Each driven wheel of our disinfection robot turns on a fixed 15 mm shaft. The shaft lies in a slot that is open at the bottom of an aluminium swing arm. We need the piece that closes the slot and keeps the shaft from turning.

Measure from the shaft's axis. The shaft has a flat 6 mm below it, facing down, over the arm's full width of 32 mm. The arm's underside is 5 mm below the axis and runs level from 23 mm behind to 25 mm ahead. It has four M5 threads, 13 mm deep, 26 mm apart fore and aft and 16 mm apart along the shaft.

The motor reacts with up to 12 N m. The wheel's middle stands 33 mm outside the arm, so the robot's weight, up to 78 kg with a full tank, pushes the shaft up into the slot but also tips its inner end down onto this piece. Floors are wet at times. We build 300 a year.

The piece has to press on the flat, not on the arm. The flat lies 1 mm below the arm's underside, so a plain plate seats on the shaft first and the screws keep their pull there.

The flat is 9 mm wide, so 12 N m needs at least 12,000 / 4.5 = 2.7 kN of clamping. I plan for 6 kN, or 1.5 kN a screw. Half of that acts 13 mm from the middle and bends the plate with 39 N m. At 32 mm wide and 8 mm thick the section modulus is 341 mm³, which gives 114 MPa, about half of S235's yield. The 6 kN also keep the shaft from tipping: the whole robot on one wheel, 765 N, acts 33 mm outside the arm with 25 N m, and 6 kN in the middle of the arm's 32 mm hold 96 N m.

The plate is 42 mm long, so it stays on the level part of the arm, and has R3 corners. Four 5.5 mm holes clear the screws. It is laser cut from 8 mm sheet, with drilled holes, then tumbled and zinc plated against the wet. No bend or machined face is needed.

The model, in CadQuery:

```python
"""Axle cap. The origin lies in the middle of its upper face, which presses on the flat 6 mm below the shaft's axis; x runs fore and aft, y along the shaft, z up."""

import cadquery as cq

CLEAR = {2: 2.4, 3: 3.4, 4: 4.5, 5: 5.5, 6: 6.6, 8: 9}  # clearance holes, ISO 273
ARM_W = 32
AXLE_CAP_L = 42
AXLE_CAP_T = 8
AXLE_BOLTS = (26, 16)


result = (
    cq.Workplane("XY")
    .box(AXLE_CAP_L, ARM_W, AXLE_CAP_T)
    .translate((0, 0, -AXLE_CAP_T / 2))
    .edges("|Z")
    .fillet(3)
    .faces(">Z")
    .workplane(origin=(0, 0, 0))
    .rarray(*AXLE_BOLTS, 2, 2)
    .hole(CLEAR[5])
)
```
